Four upright shafts in a row, 66 mm apart, must turn together so that the two outer ones move in opposite senses. They swing a patient's feet apart. I want the same gear on all four.

Each shaft is 16.98 mm with a 5 x 5 mm key, 18 mm long (DIN 6885). With the feet parallel, all four keys point the same way along the row, and the gears have to mesh in that position without any adjusting. There is 36 mm of free height. The nearest wall is 37 mm from the shafts' line.

Expect 30 N m on a mesh, and 60 N m if one leg alone resists. Motion is slow, about 5 turns a minute, back and forth over less than a quarter turn, so the same few teeth do all the work. Greased, indoors. Forty a year.

Equal gears at 66 mm centres have a 66 mm pitch circle. Module 2 with 33 teeth fits it, and the 35 mm tip radius clears the wall by 2 mm.

The odd number matters. A tooth stands on the keyway's centre line, so exactly opposite there is a gap. With all keyways pointing along the row, each gear's tooth meets its neighbour's gap, and one part serves all four shafts.

At 60 N m the tooth force is 60 / 0.033 = 1,820 N. On a 20 mm face that bends the root at about 123 MPa. Since the same few teeth always work, the steel is 16MnCr5: hobbed, case-hardened and ground. The teeth are 0.15 mm thin for backlash.

The 17 mm bore has a broached keyway 5 mm wide, to 10.8 mm from the centre, and the 20 mm width covers the whole key.

CAD program (CadQuery, mm):

```python
"""Gear. A tooth and the keyway point along x."""

import math
import cadquery as cq

LEAD_IN = 0.5
MODULE = 2
TEETH = 33
GEAR_W = 20
BACKLASH = 0.15
GEAR_BORE = 17
KEY_W = 5
KEYWAY_TO = 10.8


pitch = MODULE * TEETH / 2
base, tip, root = pitch * math.cos(math.radians(20)), pitch + MODULE, pitch - 1.25 * MODULE
involute = lambda r: math.sqrt((r / base) ** 2 - 1) - math.acos(base / r)
half = lambda r: (math.pi * MODULE / 2 - BACKLASH) / (2 * pitch) + involute(pitch) - involute(max(r, base))
flank = [root] + [base + (tip - base) * k / 4 for k in range(5)]
spot = lambda r, turn: (r * math.cos(turn), r * math.sin(turn))

profile = cq.Workplane("XY").moveTo(*spot(root, -half(root)))
for tooth in range(TEETH):
    middle, step = 2 * math.pi * tooth / TEETH, 2 * math.pi / TEETH
    rise = [spot(r, middle - half(r)) for r in flank]
    fall = [spot(r, middle + half(r)) for r in reversed(flank)]
    profile = (
        profile.lineTo(*rise[1])
        .spline(rise[2:], includeCurrent=True)
        .threePointArc(spot(tip, middle), fall[0])
        .spline(fall[1:-1], includeCurrent=True)
        .lineTo(*fall[-1])
        .threePointArc(spot(root, middle + step / 2), spot(root, middle + step - half(root)))
    )

gear = (
    profile.close()
    .extrude(GEAR_W)
    .faces(">Z")
    .workplane(origin=(0, 0, GEAR_W))
    .hole(GEAR_BORE)
    .edges(cq.selectors.RadiusNthSelector(0))
    .chamfer(LEAD_IN)
    .cut(cq.Workplane("XY").box(KEYWAY_TO, KEY_W, GEAR_W, centered=(False, True, False)))
)

result = gear
```
